- Job: cover a 96-well culture plate, letting gas in while keeping out dust and holding each well's condensate over that well. Users look through it.
- Datum for all sizes: centre of the plate's base, z up.
- Plate body: 123.6 × 81.6 mm at z = 6.1, drafted 1° to its top at 14.35. The +x −y corner is cut by 7 mm and blended R7; the others are R1.5. The lid must fit one way only.
- Plate's rim: flat top 0.66 mm wide, from x = ±60.7 and y = ±39.7 outward. Ribs back it at x = ±36 and y = ±18.
- Well mouths: 12 × 8, pitch 9 mm, 6.96 bore, tops at 14.35. The gripping flange below z = 6.1 stays free.
- Next plate in a stack: 125.56 × 83.28 mm inside its base, with supports 1.3 mm above the base; 8 N.
- Lifts with 0.3 N at most. 37 °C, ethanol wipes, irradiation.
- 2,000,000 a year.

With only 0.3 N allowed, nothing may grip: the lid rests by its own weight, 0.18 N. Clear medical polystyrene suits the window and the irradiation, and injection moulding forms window, skirt and rings together.

Eight nibs, 1 mm high, stand on the rim over the plate's ribs. They carry 8 N on 5.6 mm², or 1.4 MPa, and leave air paths between them. Rings 0.6 mm high then hang 0.4 mm above the mouths and should stop creeping drops. They lie outside the 6.96 mm bores, clear of the view.

The skirt has 0.5 mm of room a side for air, while tails under the nibs centre the lid to about 0.3 mm. Its edge ends 1.75 mm above the flange. The cut corner keys it.

On top, a 1.3 mm bead, 124.6 × 82.6 mm outside, fits inside the next plate's base and meets its supports. The gate pad joins this bead, away from the rings.

CAD program (build123d, mm):

```python
"""Lid. Its z = 0 is the skirt's lower edge, 7.85 mm above the plate's base when seated; x and y are the plate's."""

from math import atan, degrees, radians, tan
from build123d import *

DRAFT = 1
LOW_DRAFT = 5  # on rings, bead, gate pad and the nibs' noses
LOW_SLOPE = tan(radians(LOW_DRAFT))
EDGE_R = 0.3  # at the window's edge, round the ceiling, at the bead's inner root and on the nibs' noses; the smaller radii that polishing leaves at rings, bead and lugs are not drawn
STACK_Z = 1.3  # height of the next plate's supports above its base; in a stack they stand on the bead
BODY_L, BODY_W, BODY_R = 123.6, 81.6, 1.5
KEY, KEY_R = 7, 7  # cut corner beside well H12
COLUMNS, ROWS, PITCH = 12, 8, 9
RIB_X = 4 * PITCH
RIB_Y = 2 * PITCH
LID_H = 10
LID_WALL, PLAY = 1.2, 0.5  # play a side, from the plate's shoulder to the skirt's mouth
LEAD_W, LEAD_H = 0.5, 2  # lead-in at the skirt's mouth
BEAD_H, BEAD_W, BEAD_OUT = STACK_Z, 0.9, 0.5  # goes into the SBS flange of the next plate in a stack and carries it
WINDOW_Z = LID_H - BEAD_H
CEILING_Z = WINDOW_Z - LID_WALL
RING_D, RING_W = 8.7, 0.65
RING_H, VENT_GAP = 0.6, 0.4  # the gap lies between rings and mouths
SEAT_Z = CEILING_Z - RING_H - VENT_GAP
LUG_T, LUG_H, NIB_L = 1.1, 2, 2.2  # eight lugs, in line with the plate's outer ribs: a stubby nib under the ceiling, and a tail down the skirt
LUG_PROUD = 0.35  # leaves the seated lid 0.3 of play a side
LID_PAD_D = 2
LID_GATE = Vector(PITCH, (LID_PAD_D - BODY_W) / 2, LID_H)


def outline(grow, corner=BODY_R):
    """The plate body's outline with its cut corner, grown all round."""
    key_corner = (BODY_L / 2, -BODY_W / 2)
    with BuildSketch() as sketch:
        Rectangle(BODY_L, BODY_W)
        chamfer(sketch.vertices().sort_by_distance(key_corner)[0], KEY)
        fillet(sketch.vertices().sort_by_distance(key_corner)[2:], corner)
        fillet(sketch.vertices().sort_by_distance(key_corner)[:2], KEY_R)
        offset(amount=grow)
    return sketch.sketch


def hanging(face, top, bottom, angle=DRAFT, radius=0):
    """A prism between two heights that narrows downward, with a radius at its lower edge."""
    with BuildPart() as prism:
        extrude(face, amount=top - bottom, taper=angle)
        if radius:
            fillet(prism.edges().group_by(Axis.Z)[-1], radius)
    return Pos(Z=top) * prism.part.mirror(Plane.XY)


def fin(thickness, *profile):
    """A rib that hangs from the first point of its (y, z) profile and thins downward."""
    with BuildPart() as rib:
        with BuildSketch(Plane.YZ):
            Polygon(*profile, align=None)
        extrude(amount=thickness / 2, both=True)
        draft(rib.faces().filter_by(Axis.X), Plane.XY.offset(profile[0][1]), -DRAFT)
    return rib.part


def gate_pad(gate, d, base):
    """A round pad that rises from the height base to the gate."""
    return Pos(gate) * Solid.make_cone(d / 2, d / 2 + (gate.Z - base) * LOW_SLOPE, gate.Z - base, Plane.YX)


def wells():
    return GridLocations(PITCH, PITCH, COLUMNS, ROWS)


def sides(length, width, xs=(), ys=()):
    """Places on the long and the short sides of a rectangle, each with its y axis pointing inward."""
    places = [Location((x, -width / 2), 0) for x in xs] + [Location((length / 2, y), 90) for y in ys]
    return Locations([Rot(Z=turn) * place for turn in (0, 180) for place in places])


with BuildPart() as ring:
    with BuildSketch(Plane.XZ):
        with Locations((RING_D / 2, CEILING_Z - RING_H / 2)):
            Trapezoid(RING_W, RING_H, 90 - LOW_DRAFT, rotation=180)
    revolve(axis=Axis.Z)

# a lug, from the skirt's mouth inward along y: the tail that runs out in the skirt, and the nib with its rounded nose
root = -LID_WALL / 2
with BuildPart() as lug:
    add(fin(LUG_T, (root, CEILING_Z), (root, SEAT_Z - LUG_H), (0, SEAT_Z - LUG_H), (LUG_PROUD, SEAT_Z),
            (NIB_L - (CEILING_Z - SEAT_Z) * LOW_SLOPE, SEAT_Z), (NIB_L, CEILING_Z)))
    fillet(lug.edges().group_by(Axis.Y)[-2], EDGE_R)

with BuildPart() as lid:
    # window, and skirt with its lead-in
    extrude(outline(PLAY + LID_WALL), amount=WINDOW_Z, taper=DRAFT)
    fillet(lid.edges().group_by(Axis.Z)[-1], EDGE_R)
    extrude(outline(PLAY), amount=CEILING_Z, taper=DRAFT, mode=Mode.SUBTRACT)
    fillet(lid.faces().filter_by(Plane.XY).sort_by(Axis.Z)[1].edges(), EDGE_R)
    extrude(outline(PLAY + LEAD_W), amount=2 * LEAD_H, taper=degrees(atan(LEAD_W / LEAD_H)), mode=Mode.SUBTRACT)

    # stacking bead and gate pad
    extrude(Pos(Z=WINDOW_Z) * outline(BEAD_OUT), amount=BEAD_H, taper=LOW_DRAFT)
    add(hanging(outline(BEAD_OUT - BEAD_W), LID_H, WINDOW_Z, LOW_DRAFT, EDGE_R), mode=Mode.SUBTRACT)
    add(gate_pad(LID_GATE, LID_PAD_D, WINDOW_Z))

    # the lugs' tails centre the lid, and their nibs stand on the plate's rim and hold the vent gap open
    with sides(BODY_L + 2 * PLAY, BODY_W + 2 * PLAY, (-RIB_X, RIB_X), (-RIB_Y, RIB_Y)):
        add(lug.part)

    # a condensation ring over each well
    with wells():
        add(ring.part)

result = lid.part
```
